Along the foot of a small carrier's left side, a pale trim closes the body below its side panel and hides the edge of the chassis. Measure from the drive axle, the body's middle plane and the floor.

The skin above starts at 65.25 mm, and the trim must lie flush with it: 280 mm from the middle, with a front corner of 40 mm radius that starts 314 mm ahead of the axle, then a front face that slants forward by 7° toward the middle. At the rear, another trim begins 318.5 mm behind the axle. In front, a moving bumper's side edge is 204 mm from the middle, along the skin, at 44 mm height, leans inward by 13° going up, and needs 3 mm of air. A steel beam gives support, its outer face 277 mm from the middle, flat from 46 mm upward (from 54 mm within 88 mm of the axle), and reaching 312 mm each way. The tyre's outer face is at 270 mm. The trim has to come away with that beam when a wheel is changed. 200 a year.

One strip covers the whole side and turns the front corner, so no joint shows there. It is 3.04 mm aluminium sheet: that fills the space between beam and skin line exactly, so the trim lies flush without packing.

The blank is laser cut flat, with its front end already slanted to follow the bumper at 3 mm. The corner is then rolled to 40 mm. Beyond it only a short leg, about 40 mm long, runs to the bumper.

The strip stands from 44 to 64.75 mm, which leaves a 0.5 mm seam under the skin. Except beside the wheel, nearly all of its height bears on the flat of the beam, enough to bond it there along the side. It therefore has no holes or screw heads and leaves with the beam. Its inner face is 7 mm from the tyre.

The model, in build123d:

```python
"""Left trim."""

from math import cos, radians, sin, tan
from build123d import *

THICK = 3.04
HALF_W, TAIL, CORNER_R, CORNER_Y = 280, 380, 40, -314
VEE, NOSE_R = 7, 100
NOSE = CORNER_Y - CORNER_R / cos(radians(VEE)) - (HALF_W - CORNER_R) * tan(radians(VEE))
SEAM_REAR = 318
SEAM = 0.5
TRIM_Z0 = 44
TRIM_Z1 = 65
BUMPER_U = 204
BUMPER_SLANT = 13
BUMPER_Z1 = 113
BUMPER_CROWN = 5
BUMPER_R = 16
BUMPER_FLAT = 14
BUMPER_GAP = 3


def nose_y(x, inset=0):
    """The front face at x, so far inside the skin."""
    return NOSE + abs(x) * tan(radians(VEE)) + inset / cos(radians(VEE))


def facet(side, inset=0, u=0, z=0):
    """A frame on one face of the V: x to the robot's left, y up, z out of the face."""
    c, s = cos(radians(VEE)), sin(radians(VEE))
    return Plane((side * (u * c - inset * s), NOSE + u * s + inset * c, z), (c, side * s, 0), (side * s, -c, 0))


def plan(inset=0, nose_r=NOSE_R):
    """The body's outline from above, so far inside the skin."""
    w = HALF_W - inset
    with BuildSketch() as outline:
        Polygon((0, nose_y(0, inset)), (w, nose_y(w, inset)), (w, TAIL - inset), (-w, TAIL - inset), (-w, nose_y(w, inset)), align=None)
        fillet(outline.vertices().sort_by(Axis.Y)[1:], CORNER_R - inset)
        fillet(outline.vertices().sort_by(Axis.Y)[0], nose_r - inset)
    return outline.sketch


def wall(y0, y1, t=THICK, inset=0, nose_r=NOSE_R):
    """The skin's section between two stations."""
    with BuildSketch() as section:
        add(plan(inset, nose_r))
        add(plan(inset + t, nose_r), mode=Mode.SUBTRACT)
        with Locations((0, (y0 + y1) / 2)):
            Rectangle(3 * HALF_W, y1 - y0, mode=Mode.INTERSECT)
    return section.sketch


def bumper_half(side, grow=0):
    """One half of the bumper, seen square to its face of the V."""
    lean, fall = tan(radians(BUMPER_SLANT)), tan(radians(BUMPER_CROWN))
    foot, top = BUMPER_U + grow + TRIM_Z0 * lean, BUMPER_Z1 + grow
    knee_z = (top - (foot - BUMPER_FLAT) * fall) / (1 - lean * fall)
    with BuildSketch() as half:
        Polygon(*[(side * u, z) for u, z in ((-2, 0), (foot, 0), (foot - knee_z * lean, knee_z), (BUMPER_FLAT, top), (-2, top))][::side], align=None)
        fillet(half.vertices().sort_by_distance((side * foot, top))[0], BUMPER_R + grow)
    return half.sketch


def bumper_cut_out(side):
    with BuildPart() as room:
        extrude(facet(side, 10) * bumper_half(side, BUMPER_GAP), 20, dir=facet(side).z_dir)
    return room.part


side = 1

with BuildPart() as trim:
    extrude(Pos(0, 0, TRIM_Z0) * wall(2 * NOSE, SEAM_REAR), TRIM_Z1 - SEAM / 2 - TRIM_Z0)
    split(bisect_by=Plane.YZ.offset(side * BUMPER_U / 2), keep=Keep.TOP if side > 0 else Keep.BOTTOM)
    add(bumper_cut_out(side), mode=Mode.SUBTRACT)

result = trim.part
```
